- Carries one gripping finger and slides 6.3 mm radially in an air gripper. Datum: the sole, under the centre of the finger face; "in" is towards the gripper's axis.
- Guide: hard-anodised T-slot, 18 × 7 mm, with an 11.6 mm neck; its top is 12 mm above the sole. With the jaw closed, its full width ends 11.8 mm in, where corner radii of 8 mm begin; the neck's 11.6 mm runs on to the gripper's axis, cut down to the guide's floor.
- Drive: a hook 7.2 mm wide and 3 mm thick on a 4 mm web; its arm, also 7.2 mm wide, begins 3.4 mm behind the hook. Its outer face rises inwards at 48° to the travel, from the sole's level 6.3 mm in. It enters from above at assembly and drives both ways.
- A cover lies 10.5 mm above the sole, from 11.8 mm inwards when closed.
- Finger: two #8-32 screws 12 mm apart, a 10 mm male key, a 4 mm female key.
- Switch target: #10-32 thread in the outer end, 3 mm up.
- Loads: 249 N grip on fingers up to 65 mm; 823 N lifting.
- Ten million cycles, dry, light dust. 3,000 a year; no spark erosion available.

Sliding under load for ten million cycles calls for a hard surface, so the jaw is O1 tool steel, milled from flat bar, hardened, then ground on guide and key faces.

The flange is 17.92 × 6.92 mm, which leaves 0.08 mm in the guide before its coat. The 10 mm neck doubles as the male key, and a 4 mm keyway crosses the top at 15.5 mm, clear of the guide.

The sloping T-slot decides the order of work. No grinding wheel reaches under its 3 mm lips, so it is milled to size before hardening, with 0.12 mm of play on the hook for distortion.

An 8.6 mm nose runs in under the cover at 10.2 mm height and carries the lips further along the slope. The slot opens in its top with a 0.5 mm lead-in. The lips end 1 mm below that mouth, so the hook is centred before it meets them.

The part in CadQuery (millimetres):

```python
"""Jaw."""

import math
import cadquery as cq

RAMP_ANGLE = 48  # between each hook and its jaw's path
SLOPE = math.tan(math.radians(RAMP_ANGLE))
EDGE = 0.3  # broken edges and small lead-ins
POINT_ANGLE = 140  # of the blind holes' floors
UNC_8 = (4.17, 25.4 / 32, 3.4)  # #8-32 UNC
UNF_10 = (4.83, 25.4 / 32, 4.0)  # #10-32 UNF
GUIDE_W = 18
GUIDE_H = 7
GUIDE_FLOOR = 28
GUIDE_PLAY = 0.08  # before the hard coat
HOOK_W = 7.2
HOOK_T = 3
HOOK_WEB = 4
HOOK_PLAY = 0.12  # room for the quench, since the jaw's T-slot is milled to size
HOOK_LEAD = 0.5  # chamfers on the hook's toe and round the T-slot's mouth
HOOK_ROOM = 0.4  # beside web and hook, and under the lips
LIP_T = 3  # the jaw's lips behind the hook
RAMP_AT = 18  # closed, the ramp crosses the guide's floor this far from the axis
JAW_AT = 24.3  # from the axis, closed
JAW_L = 21
JAW_W = 10  # male key for the finger
JAW_H = 15.5
KEY_W = 4  # female key for the finger
KEY_DEPTH = 2
FINGER_PITCH = 12  # #8-32 UNC
FINGER_MOUTH = 4.8
FINGER_THREAD = 6.5
FINGER_DRILLED = 7.8
NOSE_L = 8.6  # runs under the cover, and carries the lips on until the T-slot opens upward
NOSE_H = 10.2
NOSE_ANGLE = 27
NOSE_ROOT_R = 0.5
LIP_SUNK = 1  # the lips end so far under the mouth, which centres the hook before it meets them
NECK_ROOT_R = 0.75
TARGET_Z = 3  # #10-32 UNF, for the switch target's screws
TARGET_MOUTH = 5.7
TARGET_SLOT = 3.2
TARGET_SLOT_L = 9
TARGET_THREAD = 10
TARGET_DRILLED = 11.5
FLANGE_W = GUIDE_W - GUIDE_PLAY
FLANGE_H = GUIDE_H - GUIDE_PLAY
NOSE_X = -JAW_L / 2 - NOSE_L
JAW_Z = GUIDE_FLOOR + GUIDE_PLAY / 2


def point_length(d):
    return d / 2 / math.tan(math.radians(POINT_ANGLE / 2))


def ramp(x, z):
    """The hook's outer face through x, z: it looks up and out, and its x runs down the slope."""
    a = math.radians(RAMP_ANGLE)
    return cq.Plane(origin=(x, 0, z), xDir=(math.cos(a), 0, -math.sin(a)), normal=(math.sin(a), 0, math.cos(a)))


JAW_RAMP = ramp(RAMP_AT - JAW_AT, GUIDE_FLOOR - JAW_Z)
MOUTH_X = JAW_RAMP.origin.x - (NOSE_H - HOOK_LEAD - JAW_RAMP.origin.z) / SLOPE + HOOK_PLAY / 2 / JAW_RAMP.zDir.x  # where the T-slot's floor meets its lead-in


def tapped_hole(thread, depth, drilled, mouth):
    """A countersunk blind thread down from the origin, with its pointed floor."""
    r, core = thread[0] / 2, thread[2] / 2
    return (
        cq.Workplane("XZ")
        .polyline([
            (0, 0),
            (mouth / 2, 0),
            (r, r - mouth / 2),
            (r, -depth),
            (core, -depth),
            (core, -drilled),
            (0, -drilled - point_length(thread[2])),
        ])
        .close()
        .revolve(360, (0, 0), (0, 1))
    )


def flange_outline():
    """The jaw's flange from above: its tapered nose leads it into the guide."""
    half, end = FLANGE_W / 2, JAW_L / 2
    shoulder = NOSE_X + (half - JAW_W / 2) / math.tan(math.radians(NOSE_ANGLE))
    return [(end, -half), (end, half), (shoulder, half), (NOSE_X, JAW_W / 2), (NOSE_X, -JAW_W / 2), (shoulder, -half)]


# T-section, tapered and stepped at the nose
jaw = (
    cq.Workplane("YZ", origin=(NOSE_X, 0, 0))
    .moveTo(0, FLANGE_H / 2)
    .rect(FLANGE_W, FLANGE_H)
    .extrude(NOSE_L + JAW_L)
    .moveTo(0, JAW_H / 2)
    .rect(JAW_W, JAW_H)
    .extrude(NOSE_L + JAW_L)
)
jaw = jaw.edges("|X exc (<Y or >Y or >Z)").fillet(NECK_ROOT_R)
jaw = jaw.edges("|X and (<Y or >Y)").chamfer(EDGE)
jaw = jaw.intersect(cq.Workplane("XY").polyline(flange_outline()).close().extrude(JAW_H))
step = (
    cq.Workplane("XY")
    .box(JAW_L, 2 * JAW_W, JAW_H)
    .edges("|Y")
    .fillet(NOSE_ROOT_R)
    .translate((-JAW_L, 0, NOSE_H + JAW_H / 2))
)
jaw = jaw.cut(step)

# Finger face: two pads, a keyway and two threads
jaw = jaw.cut(cq.Workplane("XY", origin=(0, 0, JAW_H)).rect(KEY_W, JAW_W).extrude(-KEY_DEPTH))
jaw = jaw.edges(">Z").chamfer(EDGE)
finger_hole = tapped_hole(UNC_8, FINGER_THREAD, FINGER_DRILLED, FINGER_MOUTH)
for x in (-FINGER_PITCH / 2, FINGER_PITCH / 2):
    jaw = jaw.cut(finger_hole.translate((x, 0, JAW_H)))

# Sloping T-slot for the wedge's hook
# No wheel reaches under its lips and the shop has no EDM, so it is milled to size before hardening
t_slot = (
    cq.Workplane(JAW_RAMP)
    .workplane(offset=HOOK_PLAY / 2)
    .rect(2 * JAW_L, HOOK_W + HOOK_ROOM)
    .extrude(-HOOK_T - HOOK_PLAY)
    .rect(2 * JAW_L, HOOK_WEB + HOOK_ROOM)
    .extrude(-JAW_H)
)
under_lips = (
    cq.Workplane(JAW_RAMP)
    .workplane(offset=-HOOK_T - LIP_T)
    .rect(2 * JAW_L, GUIDE_W)
    .extrude(-JAW_H)
)
jaw = jaw.cut(t_slot).cut(under_lips)

# Its mouth in the top of the nose: a lead-in on three sides, and the lips' tips cut down
mouth_l, mouth_w = 2 * (MOUTH_X - NOSE_X), HOOK_W + HOOK_ROOM
lead_in = (
    cq.Workplane("XY", origin=(NOSE_X, 0, NOSE_H - HOOK_LEAD))
    .rect(mouth_l, mouth_w)
    .workplane(offset=HOOK_LEAD)
    .rect(mouth_l + 2 * HOOK_LEAD, mouth_w + 2 * HOOK_LEAD)
    .loft(ruled=True)
)
lip_tips = cq.Workplane("XY", origin=(NOSE_X, 0, NOSE_H)).rect(mouth_l / 2, mouth_w).extrude(-LIP_SUNK)
jaw = jaw.cut(lead_in).cut(lip_tips)

# Thread and slot for a switch target
target_hole = (
    tapped_hole(UNF_10, TARGET_THREAD, TARGET_DRILLED, TARGET_MOUTH)
    .rotate((0, 0, 0), (0, 1, 0), 90)
    .translate((JAW_L / 2, 0, TARGET_Z))
)
target_slot = cq.Workplane("XY", origin=(JAW_L / 2, 0, 0)).slot2D(2 * TARGET_SLOT_L, TARGET_SLOT).extrude(TARGET_Z)
jaw = jaw.cut(target_hole).cut(target_slot)

result = jaw
```
